At the elbow end of a robot's upper arm, a plain tube has to meet a cast joint housing. Design the piece between them, measured from the housing's mouth; mm.

- Housing: socket of 138 bore, 16 deep, 152 outside. Twenty-four M5 screws come in radially, 8 behind the mouth, and reach 7 into the bore. A 2.5 pin stands 2.5 out of the mouth on a 143.5 circle, midway between two of the screws. A rubber band of 149 seat diameter continues 3 past the mouth, flush at 152.
- Tube: drawn aluminium, 120 outside, 112 bore, its end 28 from the mouth. It may be drilled.
- Wires 10 thick pass through; leave at least 80 open.

The worst load is 900 N m of bending, in either direction. The arm works over people, so it must hold together if one means of fixing to the tube fails. It should be light. 200 a year.

Everything here is round, so it is turned from hollow 6061-T6 bar.

Toward the tube there is a lap of 111.7 mm, 80 mm long, for an epoxy bond with a 0.15 mm gap. 900 N m puts only 900 / (π x 0.056² x 0.08), about 1.1 MPa, of shear in it. Eight holes for 6 mm pins halfway along the lap are the second fixing. If the bond fails, the worst pin carries 2 x 900 / (0.056 x 8) = 4 kN, or 167 MPa on the tube's 4 mm wall, below yield.

Toward the housing, a 137.94 mm spigot enters the socket. Its rim is 8 mm thick and threaded right through, and the radial screws draw it against the bore. A 2.8 mm hole takes the clocking pin loosely.

Between them the outside steps from the band's seat to a 152 mm flange and curves down to 120 mm. The bore is 100 mm or more throughout, which saves weight and leaves the wires room.

The model, in OpenSCAD:

```openscad
// Upper arm tip.

$fn = 96;

SPIGOT_PLAY = 0.06;
LEAD_IN = 0.5;
JOINT_GAP = 4; SEAM = 1; BAND_T = 1.5;  // socket mouth to the next housing; what the cover band leaves open
KEY_D = 2.5;
KEY_OUT = 2.5;
KEY_PLAY = 0.3;

// axes 3 and 4
branch_d = 152;
band = 16;
socket_d = 138;
rim = 8;
screw = 5;
screws = 24;

tube_d = 120;
tube_wall = 4;
END_FLANGE = 6;
END_NECK = 28;
END_LAP = 80;
END_WALL = 5;
TUBE_BOND = 0.3;
LAP_PINS = 8;
LAP_PIN = [6, 10];

ARC_STEPS = 16;
eps = 0.5;

function unit(v) = v / norm(v);

// The points of a fillet between the directions back and ahead from a corner.
function fillet(here, back, ahead, radius) =
    let (half = acos(back * ahead) / 2,
         inward = unit(back + ahead),
         centre = here + inward * radius / sin(half),
         middle = atan2(-inward[1], -inward[0]),
         sweep = -sign(cross(back, ahead)) * (90 - half))
    [for (k = [0 : ARC_STEPS])
        let (a = middle + sweep * (2 * k / ARC_STEPS - 1))
        centre + radius * [cos(a), sin(a)]];

// A turned profile (diameter, z, and a chamfer or, if negative, a radius) as points.
function contour(profile) =
    let (n = len(profile), points = [for (row = profile) [row[0] / 2, row[1]]])
    [for (k = [0 : n - 1])
        let (row = profile[k],
             here = points[k],
             back = unit(points[(k + n - 1) % n] - here),
             ahead = unit(points[(k + 1) % n] - here))
        each len(row) == 2 ? [here]
            : row[2] > 0 ? [here + back * row[2], here + ahead * row[2]]
            : fillet(here, back, ahead, -row[2])];

// Places round a cylinder; their z points outward.
module radial(d, count, z) {
    for (k = [0 : count - 1])
        rotate([0, 0, (k + 0.5) * 360 / count])
            translate([d / 2, 0, z])
                rotate([0, 90, 0])
                    children();
}

module drilled(d, depth) {
    translate([0, 0, -depth])
        cylinder(d = d, h = depth + eps);
}

// The pin in a socket's mouth that lets the spigot home in one position only.
module spigot_key(shoulder) {
    rotate([0, 0, 360 / screws])
        translate([(socket_d + branch_d) / 4 - BAND_T / 2, 0, shoulder])
            rotate([180, 0, 0])
                drilled(KEY_D + KEY_PLAY, KEY_OUT + 1);
}

// A spigot for the housing's socket, a flange that flares into the tube, and the lap on which the tube is bonded.
module tube_end() {
    lap = tube_d - 2 * tube_wall - TUBE_BOND;
    dish = socket_d - 2 * rim;
    tip = 0.5 - band;
    bore = tube_d - 2 * tube_wall - 2 * END_WALL;

    rotate_extrude($fn = 288)
        polygon(contour([
            [dish, tip, LEAD_IN],
            [socket_d - SPIGOT_PLAY, tip, 1],
            [socket_d - SPIGOT_PLAY, 0],
            [branch_d - 2 * BAND_T, 0],
            [branch_d - 2 * BAND_T, JOINT_GAP - SEAM],
            [branch_d, JOINT_GAP - SEAM],
            [branch_d, END_FLANGE, -2],
            [tube_d, END_FLANGE + 6, -10],
            [tube_d, END_NECK],
            [lap, END_NECK],
            [lap, END_NECK + END_LAP, 1],
            [bore, END_NECK + END_LAP, 1],
            [bore, END_NECK + 1],
            [bore - 2, END_NECK],
            [bore - 2, 2, -3],
            [dish, -2]
        ]));
}

// Dowels, pressed into the lap and potted with the epoxy in wider holes of the tube; flush and painted over. They hold the link if its bond fails.
module lap_holes(z) {
    radial(tube_d, LAP_PINS, z)
        drilled(LAP_PIN[0], tube_wall + END_WALL + 1);
}

difference() {
    tube_end();
    radial(socket_d, screws, -band / 2)
        drilled(screw, rim + 1);
    spigot_key(0);
    lap_holes(END_NECK + END_LAP / 2);
}
```
